This beam lies on two posts, and one end of a gantry robot's bridge runs along it.

- Datum: the middle of its top, x outboard, y to the rear, z up.
- Rails at x = ±90 on welded 10 mm seats, 33 M6 screws each at 60 mm pitch. Their blocks are 48 mm wide.
- Posts at y = ±900: M12 screws from below at x = ±80, 92 mm before and behind each post's centre, through welded 12 mm pads.
- Switch dogs at x = 53: M4 screws 40 mm either side of y = −457.5 and 887.5.
- Tray brackets on the outer face: M6 at y = 620 and 970, z = −38 and −63.
- End plates, 8 mm thick, make it 2,050 mm long.
- Room: 260 mm wide, 140 mm high.
- Load: 4.8 kN anywhere between the posts, with less than 0.5 mm of sag.
- 30 a year.

The blocks reach 90 + 24 = 114 mm from the middle, so a tube 240 mm wide carries them with 6 mm to spare at each side. At 120 mm high with a 6 mm wall, it sags 0.27 mm under 4.8 kN at mid-span, taken as simply supported.

S235 hollow section is sawn to 2,034 mm, and the end plates make up the rest.

Walls of 6 mm are thin for threads, so the heavy joints borrow from the welded pieces. An M12 screw gets 12 mm of pad and 6 mm of wall. The rail holes are cut in one go through seat and wall, so the taps run out freely instead of stopping in a 10 mm seat. The dogs' M4 screws and the brackets' M6 screws carry little and hold in the wall alone.

The part in build123d (millimetres):

```python
"""Right beam."""

from typing import NamedTuple
from build123d import *

UP, DOWN = (0, 0, 1), (0, 0, -1)
RIGHT, LEFT = (1, 0, 0), (-1, 0, 0)
BACK = (0, 1, 0)


class Tube(NamedTuple):
    width: float
    height: float
    wall: float
    corner: float


class Guide(NamedTuple):
    """A ball guide to ISO 12090-1, and the seat that it lies on."""
    rail_width: float
    rail_height: float
    screw: int
    sink: float
    block_width: float
    height: float
    gap: float
    block_length: float
    body_length: float
    block_holes: tuple
    block_thread: float
    seat_width: float
    seat_height: float
    shoulder: float


PITCH = {4: 0.7, 5: 0.8, 6: 1.0, 8: 1.25, 10: 1.5, 12: 1.75, 16: 2.0}
CORE = {4: 3.3, 5: 4.2, 6: 5.0, 8: 6.8, 10: 8.5, 12: 10.2, 16: 14.0}
CLEARANCE = {4: 4.5, 5: 5.5, 6: 6.6, 8: 9.0, 10: 11.0, 12: 13.5, 16: 18.0}
COUNTERBORE = {4: 8, 5: 10, 6: 11, 8: 15}
FINE_PITCH = 1.5
POST_PITCH = 1800
BEAM = Tube(240, 120, 6, 12)
OVERHANG, END_PLATE = 125, 8
BEAM_LENGTH = POST_PITCH + 2 * (OVERHANG - END_PLATE)
HEAD_SCREWS = (160, 184)
SIZE_25 = Guide(23, 22, 6, 9, 48, 40, 5.5, 84, 58, (35, 35), 8, 28, 10, 4)
RAIL_PITCH = 60
X_RAIL = 1980
STROKE = 50
X_LEAD = 125
DOG_SCREWS = 80
X_GAUGE = 180
X_SWITCH_LANE = -53
SADDLE_FRONT = -150
SADDLE_BACK = 320
X_SWITCH = 300
X_STOP_Y = 995
X_LIMITS = (-X_STOP_Y + STROKE - SADDLE_FRONT, X_STOP_Y - STROKE - SADDLE_BACK)
X_DOGS = [limit + X_SWITCH - end * (X_LEAD - STROKE) / 2 for limit, end in zip(X_LIMITS, (-1, 1))]  # alike on both beams; the front pair also homes and squares the bridge
TRAY_SHEET = 2
TRAY_BRACKET_SCREWS = (50, 75)
X_TRAY_BRACKETS = (620, 970)
X_TRAY_FLOOR = 14


class Holes(NamedTuple):
    """Like holes: where their mouths lie, and which way and how deep they go."""
    kind: str
    size: float
    at: list
    into: tuple
    depth: float
    blind: bool = False
    sink: float = 0
    fine: bool = False

    @property
    def pitch(self):
        return FINE_PITCH if self.fine else PITCH[self.size]

    @property
    def core(self):
        return self.size - FINE_PITCH if self.fine else CORE[self.size]

    @property
    def diameter(self):
        return CLEARANCE[self.size] if self.kind in ("clear", "sunk") else self.size

    @property
    def drill_depth(self):
        return self.depth + (3 * self.pitch if self.blind and self.kind == "tapped" else 0)


def pair(pitch, middle=0):
    return (middle - pitch / 2, middle + pitch / 2)


def row(count, pitch, middle=0):
    return [middle + (i - (count - 1) / 2) * pitch for i in range(count)]


def grid(xs, ys, zs):
    xs, ys, zs = (v if isinstance(v, (list, tuple)) else [v] for v in (xs, ys, zs))
    return [(x, y, z) for x in xs for y in ys for z in zs]


def rail_screws(length, middle=0):
    return row(length // RAIL_PITCH, RAIL_PITCH, middle)


def mirrored(holes):
    return {name: h._replace(at=[(-x, y, z) for x, y, z in h.at], into=(-h.into[0], *h.into[1:])) for name, h in holes.items()}


def drill(holes):
    """Hole features, in the part that is being built."""
    for h in holes.values():
        with Locations(*[Plane(p, z_dir=-Vector(h.into)) for p in h.at]):
            if h.kind == "sunk":
                CounterBoreHole(h.diameter / 2, COUNTERBORE[h.size] / 2, h.sink, h.depth)
            else:
                Hole(h.diameter / 2, h.depth)
            if h.drill_depth > h.depth:
                Hole(h.core / 2, h.drill_depth)


X_BRACKET_TOP = X_TRAY_FLOOR - TRAY_SHEET
LEFT_BEAM_HOLES = {
    "rails": Holes("tapped", SIZE_25.screw, grid(pair(X_GAUGE), rail_screws(X_RAIL), 0), DOWN, BEAM.wall),
    "dogs": Holes("tapped", 4, grid(X_SWITCH_LANE, [y for dog in X_DOGS for y in pair(DOG_SCREWS, dog)], 0), DOWN, BEAM.wall),
    "pads": Holes("tapped", 12, grid(pair(HEAD_SCREWS[0]), [y for post in pair(POST_PITCH) for y in pair(HEAD_SCREWS[1], post)], -BEAM.height), UP, BEAM.wall)}
RIGHT_BEAM_HOLES = {
    **mirrored(LEFT_BEAM_HOLES),
    "tray brackets": Holes("tapped", 6, grid(BEAM.width / 2, X_TRAY_BRACKETS, [X_BRACKET_TOP - z for z in TRAY_BRACKET_SCREWS]), LEFT, BEAM.wall)}
size = BEAM
length = BEAM_LENGTH
axis = "Y"
holes = RIGHT_BEAM_HOLES

start = {"Z": Plane.XY, "X": Plane((-length / 2, 0, -size.height / 2), BACK, RIGHT), "Y": Plane((0, -length / 2, -size.height / 2), LEFT, BACK)}[axis]
with BuildPart() as piece:
    with BuildSketch(start):
        RectangleRounded(size.width, size.height, size.corner)
        RectangleRounded(size.width - 2 * size.wall, size.height - 2 * size.wall, size.corner - size.wall, mode=Mode.SUBTRACT)
    extrude(amount=length)
    drill(holes or {})

result = piece.part
```
